- Main floor of a table-top robot's torso; 5 a year. Datum: torso centre, x across, y rearward.
- Rests on a ledge round an oval opening 320 x 172 mm, centred at y = 10; M3 inserts at (±134, -58), (±108, 84). Notches widen the opening under the fan's mounts, 60 x 60 about (80, -35), and under the rear grommet, 39 x 45 about (78, 75).
- Locates the shell above, inside an oval 378 wide, y = -95 to 115.
- Carries:
  - shell brackets, M3, screwed through the floor into inserts in the ledge: (±168, 14), (±168, 28)
  - neck posts, M4: (±68, 4), (±68, 66)
  - computer, M3: (±47.5, 53); it breathes from below
  - sensor bar, M3: (±36, -63)
  - 60 mm fan on 4.5 mm mounts, 50 mm square about (80, -35), drawing from below
  - boards on M3 standoffs: (81 and 153, 1 and 59), (-149 and -85, 11 and 39), (-137 and -89, 60)
- Grommets for 34 x 20 openings: (78, 85), (0, -44).
- The posts bring 22 N m, fore and aft.

Everything bolts to one flat plate, so I cut it by laser from 3.04 mm 5052 sheet. Its oval rim, 376 x 208 mm, stays 1 mm inside the shell and so centres it.

For the 22 N m, I treat the plate as a strip across the opening, which is 156 mm long at the posts at x = -68 (at x = 68 the grommet's notch makes it 165, which lowers the moment below to 9.6 N m). The ledge answers with 141 N, and 72 mm in, at the front posts, the moment is 10.1 N m. If only 200 mm of width works, the stress is 10,100 / (200 x 3.04² / 6) = 33 MPa, far below the yield of 193.

The M3 holes to the ledge and the brackets are 4 mm, because those patterns are long and the printed parts vary. Holes for clinched standoffs are drilled to 4.2 mm. Six slots of 70 x 6 mm let the computer breathe, and six more, up to 56 mm long, form the fan's grille.

The part in CadQuery (millimetres):

```python
"""Shelf."""

import math
import cadquery as cq

PLATE = 3.04
CLEAR, WIDE_M3 = {2: 2.4, 2.5: 2.9, 3: 3.4, 4: 4.5}, 4  # clearance holes; wide where the pattern is long
CLINCH_HOLE = {3: 4.2}
WAY, WAY_R = (34, 20), 6  # an opening for a grommet, in the shelf
SHELF_ROW = (0, 188, -94, 0, 114, 2.2)  # 1 inside the chest's wall, which it locates
SHELF_SPOTS = [(s * x, y) for x, y in ((134, -58), (108, 84)) for s in (1, -1)]
BRACKET_X = 168
BRACKET_YS = (14, 28)
BRACKET_SPOTS = [(s * BRACKET_X, y) for s in (1, -1) for y in BRACKET_YS]
POST_SPOTS = [(s * 68, y) for y in (4, 66) for s in (1, -1)]
SHELF_WAYS = [(78, 85), (0, -44)]  # for the supply and the stop button; for the tablet and the computer's service leads
TORSO_FAN = (60, 15, 50)
TORSO_FAN_AT = (80, -35)
GRILLE_SLOT, GRILLE_PITCH = 6, 9
BAR_SPOTS = [(s * 36, -63) for s in (1, -1)]
COMPUTER_Y = 53
COMPUTER_HOLES = 95
BOARD_AT = (117, 30)
BOARD_HOLES = (72, 58)
MODULES = {"hub": ((-117, 11), (72, 28), 64), "amplifier": ((-117, 39), (72, 22), 64), "interface": ((-113, 60), (56, 16), 48)}  # middle, size, hole pitch
BOARD_SPOTS = [(BOARD_AT[0] + a * BOARD_HOLES[0] / 2, BOARD_AT[1] + b * BOARD_HOLES[1] / 2) for a in (1, -1) for b in (1, -1)]
STANDOFF_SPOTS = BOARD_SPOTS + [(x + s * pitch / 2, y) for (x, y), _, pitch in MODULES.values() for s in (1, -1)]
SIDES = (1, -1)


def corners_of(width, height):
    return [(a * width / 2, b * height / 2) for a in SIDES for b in SIDES]


TORSO_FAN_SPOTS = [(TORSO_FAN_AT[0] + x, TORSO_FAN_AT[1] + y) for x, y in corners_of(TORSO_FAN[2], TORSO_FAN[2])]


def oval(z, half, front, mid, back, n, count=28):
    """Points round one row, from the back by way of +x."""
    points = []
    for k in range(count):
        s, c = math.sin(math.pi * (2 * k + 1) / count), math.cos(math.pi * (2 * k + 1) / count)
        r = (abs(s) ** n + abs(c) ** n) ** (-1 / n)
        points.append((half * r * s, mid + r * c * (back - mid if c > 0 else mid - front), z))
    return points


rim = oval(*SHELF_ROW, 32)
outline = cq.Workplane("XY").moveTo(*rim[0][:2])
for k in range(0, len(rim), 2):
    outline = outline.threePointArc(rim[k + 1], rim[(k + 2) % len(rim)])

ways = cq.Workplane("XY").pushPoints(SHELF_WAYS).rect(*WAY).extrude(PLATE).edges("|Z").fillet(WAY_R)

shelf = (
    outline.close()
    .extrude(PLATE)
    .cut(ways)
    .faces(">Z")
    .workplane(origin=(0, 0, 0))
    .pushPoints(SHELF_SPOTS + BRACKET_SPOTS)
    .hole(WIDE_M3)
    .pushPoints([(s * COMPUTER_HOLES / 2, COMPUTER_Y) for s in SIDES] + BAR_SPOTS)
    .hole(CLEAR[3])
    .pushPoints(POST_SPOTS + TORSO_FAN_SPOTS)
    .hole(CLEAR[4])
    .pushPoints(STANDOFF_SPOTS)
    .hole(CLINCH_HOLE[3])
    .pushPoints([(k * 12, COMPUTER_Y) for k in (-2.5, -1.5, -0.5, 0.5, 1.5, 2.5)])  # air for the computer
    .slot2D(70, 6, 90)
    .cutThruAll()
)
for k in (-2.5, -1.5, -0.5, 0.5, 1.5, 2.5):  # the torso fan's grille
    length = round(math.sqrt((TORSO_FAN[0] - 3) ** 2 - (2 * k * GRILLE_PITCH) ** 2))
    shelf = (
        shelf.pushPoints([(TORSO_FAN_AT[0] + k * GRILLE_PITCH, TORSO_FAN_AT[1])])
        .slot2D(length, GRILLE_SLOT, 90)
        .cutThruAll()
    )

result = shelf
```
